- Left half of a toy microscope's hollow tilting arm, which carries head, stage and lamp fork.
- Datum: x from the mid-plane, y rearward from the optical axis, z up from the table.
- Tilt: 0 to 40° back on an M4 bolt at y 39, z 37, between lug faces 11.7 from the mid-plane; a saddle at z 25 stops both ends.
- Stage: underside at z 74.5; its tongue, 13.8 x 9.5, enters from y 36 to 58.
- Head: its back is at y 16.4. Its rail, on a 3 mm neck, sweeps z 124.3 to 170; its 45° flank bears at x 6.4, y 20.4. A gib spring 31.5 long, centred on z 145, presses it with 12 N.
- Focus shaft: 3.5 across, at y 27, z 149.5; its collar reaches 5.1 to the left of the mid-plane.
- Fork stem: 9 x 9.4, entering at y 25, z 46.
- Wires: two, 1.2 across, rise side by side through the saddle at y 39 and run to the fork.
- Right half: 3.3 holes for ST2.9 x 9.5 tapping screws at (y, z) 32, 161; 33, 136; 51, 112; 46, 55.
- Load: 50 N on the stage.
- 100,000 a year.

Head, stage, shaft and fork enter this half from the mid-plane, so I part the mould there and let every window open toward the parting; no side core is needed. It is an ABS shell, 11 mm deep with 2 mm walls and two cross ribs.

A lip 1.2 mm high runs along the seam and aligns the other half. Four 6.2 mm bosses with 2.35 mm pilots take the screws.

At the bolt a ring, 18 mm outside and 12 mm inside, stands 0.6 mm proud. Friction therefore acts at a known radius and the rest of the side stays clear of the lug. A boss inside reaches the seam, so the bolt's pull passes through it and not through the hollow shell. The foot has two flats 40° apart that land on the saddle.

Two narrow seats, 26.5 mm apart, carry the gib spring's ends, with a short guide rib beyond each. The shaft runs in a moulded boss.

The model, in CadQuery:

```python
"""Arm left. X and Y are the brief's y and z. Z is its x: the seam lies at Z = 0 and the shell below it."""

from math import radians, sqrt, tan
import cadquery as cq

WALL, THIN, RIB, ROUND = 2, 1.5, 1.2, 0.6
DRAFT, FINE_DRAFT = 1, 0.6
PLAY = 0.2
SEAT = 0.1
SIDES = (-1, 1)
PILOT_D = 2.35
BOSS_D = 6.2
LUG_IN = 11.5
WIRE_WINDOW_X = 2
PIVOT_Y = 39
PIVOT_Z = 37
TILT = 40
SADDLE_Z = 25
BOLT_HOLE_D = 4.2
STAGE_Z = 84
STAGE_H = 9.5
TONGUE_X = 7
LAMP_Z = 46
FORK_H = 4.7
STEM_X = 4.5
HEAD_Z = 131
HEAD_R = 16.2
LOWER = 9.2
RAISE = 5.5
RAIL_Z = 2.5
RAIL_L = 31
NECK_X = 1.5
DOVETAIL_X, DOVETAIL_Y, DOVETAIL_LIFT = 6.4, 20.4, 0.3  # where each flank bears, and how far the rail can be forced off its seat
GUIDE_X, GUIDE_Y, GUIDE_T, GIB_SEAT_W = 5.7, 19.9, 1.8, 4
GIB_Z = 145
GIB_SPAN = 28
GIB_W = 2.5
GIB_T = 0.5
GIB_CROWN, GIB_LEG, GIB_BEND = 4, 13.5, 5
KNOB_Y = 27
KNOB_Z = 149.5
PINION_W = 7.8
SHAFT_D = 3.5
COLLAR_T = 1.2
ARM_X, ARM_ROUND, CORNER = 11, 2.5, 3.2
FOOT_Y, KNEE_Y, THROAT_Y, BACK_Y, NAPE_Y = 25, 11.5, 36, 59, 41
SHIN_Z, KNEE_Z, HUMP, ARM_RIBS = 58, 68, (68, 108, 120), (65, 98)
CHEEK_D, CHEEK_BORE, LIP = 18, 12, 1.2
ARM_SCREWS = [(32, 161), (33, 136), (51, 112), (46, 55)]


def lean(length, taper=FINE_DRAFT):
    return abs(length) * tan(radians(taper))


CHEEK_X = LUG_IN + SEAT
LEDGE_Z = STAGE_Z - STAGE_H
ARM_FRONT = HEAD_R + 2 * PLAY
RAIL_Y = ARM_FRONT + WALL
GUIDE_LOW, GUIDE_HIGH = HEAD_Z + RAIL_Z - LOWER, HEAD_Z + RAIL_Z + RAIL_L + RAISE
GIB_H = GIB_T + lean((GIB_SPAN - GIB_CROWN) / 2, GIB_BEND)
PINION_X = PINION_W / 2


def outline(*corners, grow=0):
    """A closed wire through (x, y, radius) corners."""
    points = [cq.Vector(x, y, 0) for x, y, _ in corners]
    face = cq.Face.makeFromWires(cq.Wire.makePolygon(points, close=True))
    for point, (_, _, radius) in zip(points, corners):
        corner = min(face.Vertices(), key=lambda v: (v.Center() - point).Length)
        face = face.fillet2D(radius, [corner])
    wire = face.outerWire()
    if grow:
        wire = wire.offset2D(grow, "intersection")[0]
    return cq.Workplane(obj=wire).toPending()


def rect(x0, x1, y0, y1, grow=0):
    return cq.Workplane().moveTo((x0 + x1) / 2, (y0 + y1) / 2).rect(x1 - x0 + 2 * grow, y1 - y0 + 2 * grow)


def prism(sketch, z0, z1, edge=0):
    """Extrudes the sketch from z0, narrowing toward z1, where its edge may be rounded."""
    body = sketch.extrude(abs(z1 - z0), taper=DRAFT)
    if edge:
        body = body.faces(">Z").edges().fillet(edge)
    if z1 < z0:
        body = body.mirror("XY")
    return body.translate((0, 0, z0))


def boss(at, d, z0, z1):
    """A boss or cored hole, d across at z0, narrowing toward z1."""
    return cq.Workplane(obj=cq.Solid.makeCone(
        d / 2, d / 2 - lean(z1 - z0), abs(z1 - z0), cq.Vector(*at, z0), cq.Vector(0, 0, z1 - z0)))


def rod(at, d, z0, z1):
    """A straight pin, hole or seat."""
    return cq.Workplane(origin=(*at, z0)).circle(d / 2).extrude(z1 - z0)


def pillar(at, d, z0, z1):
    """A boss that stands on the wall at z0, with a rounded root."""
    sunk, foot = z0 - PLAY, d / 2 + ROUND
    return (
        cq.Workplane("XZ", origin=(*at, 0))
        .polyline([(0, sunk), (foot, sunk), (foot, z0), (d / 2, z0), (d / 2 - lean(z1 - z0), z1), (0, z1)])
        .close()
        .revolve(360, (0, 0, 0), (0, 1, 0))
        .edges(cq.selectors.RadiusNthSelector(1))
        .fillet(WALL / 4)
    )


def arm_side(grow=0):
    """The side view. The foot's two flats meet the saddle when upright and when fully tilted."""
    foot_r, chin, top = PIVOT_Z - SADDLE_Z, GUIDE_LOW - WALL, GUIDE_HIGH + WALL
    heel = PIVOT_Y + lean(foot_r, TILT / 2)
    return outline((FOOT_Y, SADDLE_Z, CORNER), (heel, SADDLE_Z, foot_r), (BACK_Y, SADDLE_Z + lean(BACK_Y - heel, TILT), 8), HUMP, (NAPE_Y, top, 20),
                   (ARM_FRONT, top, CORNER), (ARM_FRONT, chin, CORNER), (THROAT_Y, chin, 14), (THROAT_Y, LEDGE_Z, ROUND),
                   (KNEE_Y, LEDGE_Z, CORNER), (KNEE_Y, KNEE_Z, 5), (FOOT_Y, SHIN_Z, 8), grow=grow)


def arm_windows():
    """Each opening in the seam, with its half width: rail, stage tongue, fork stem, wires."""
    return [((ARM_FRONT - 1, RAIL_Y + 1, GUIDE_LOW + THIN, GUIDE_HIGH - THIN), NECK_X + DOVETAIL_LIFT),
            ((THROAT_Y - 1, THROAT_Y + WALL + 1, LEDGE_Z, STAGE_Z + PLAY, SEAT), TONGUE_X + SEAT),
            ((FOOT_Y - 1, FOOT_Y + WALL + 1, LAMP_Z - FORK_H, LAMP_Z + FORK_H, SEAT), STEM_X),
            ((PIVOT_Y - 3, PIVOT_Y + 10, SADDLE_Z - 1, SADDLE_Z + 7.5), WIRE_WINDOW_X)]


def dovetail(gap, low, high):
    """The rail's wedge, as far back as the gib spring's edge. A gap sets its left flank further out."""
    reach = (GIB_H + GIB_W / 2) / sqrt(2) + PLAY
    right = [(DOVETAIL_X - way * reach, DOVETAIL_Y + way * reach) for way in SIDES]
    left = [(-x - gap * sqrt(2), y) for x, y in right[::-1]]
    return cq.Workplane("ZX", origin=(0, low, 0)).polyline(right + left).close().extrude(high - low)


def guide():
    """Two seats for the gib spring, and a short rib beyond each of its ends."""
    root, low, high = WALL - ARM_X - PLAY, GUIDE_LOW - 1, GUIDE_HIGH + 1
    end = GIB_CROWN / 2 + GIB_LEG + ROUND
    seats = cq.Workplane().pushPoints(
        [(GUIDE_Y + GIB_SEAT_W / 2, GIB_Z + way * (GIB_SPAN - THIN) / 2) for way in SIDES]
    ).rect(GIB_SEAT_W, THIN)
    ribs = prism(seats, root, -GUIDE_X + 2 * PLAY).cut(dovetail(GIB_H, low, high))
    for z0, z1 in ((low, GIB_Z - end), (GIB_Z + end, high)):
        ribs = ribs.union(prism(rect(GUIDE_Y, GUIDE_Y + GUIDE_T, z0, z1), root, -GUIDE_X - 2 * PLAY))
    return ribs.cut(dovetail(DOVETAIL_LIFT, low, high))


def arm_half():
    """The shell, ribs and bearings."""
    inside = WALL - ARM_X
    room = prism(arm_side(-WALL), 0, inside, edge=ROUND)
    for z in ARM_RIBS:
        room = room.cut(prism(rect(0, 2 * BACK_Y, z - RIB / 2, z + RIB / 2), inside, -2 * WALL))

    # stepped seam
    lip = arm_side(-WALL / 2 - SEAT).extrude(LIP).cut(arm_side(-WALL).extrude(LIP))
    half = prism(arm_side(), 0, -ARM_X, edge=ARM_ROUND).cut(room).union(guide()).union(lip)

    pivot = (PIVOT_Y, PIVOT_Z)
    half = (
        half.union(rod(pivot, CHEEK_D, inside, -CHEEK_X))
        .cut(rod(pivot, CHEEK_BORE, -ARM_X, -CHEEK_X))
        .union(pillar(pivot, BOLT_HOLE_D + 2 * WALL, inside, 0))  # meets a like boss on the right half, and carries the bolt's pull
        .cut(boss(pivot, BOLT_HOLE_D + 3 * PLAY, 0, inside))
        .cut(rod(pivot, BOLT_HOLE_D, inside, -CHEEK_X))
    )

    knob = (KNOB_Y, KNOB_Z)
    half = (
        half.union(pillar(knob, BOSS_D, inside, -PINION_X - COLLAR_T - SEAT))
        .cut(boss(knob, SHAFT_D + PLAY + 2 * lean(ARM_X), 0, -ARM_X))
    )

    for window, depth in arm_windows():
        for way in SIDES:
            half = half.cut(prism(rect(*window), 0, way * depth))
    return half


arm = arm_half()
for screw in ARM_SCREWS:
    arm = arm.union(pillar(screw, BOSS_D, WALL - ARM_X, 0)).cut(boss(screw, PILOT_D, 0, THIN - ARM_X))

result = arm
```
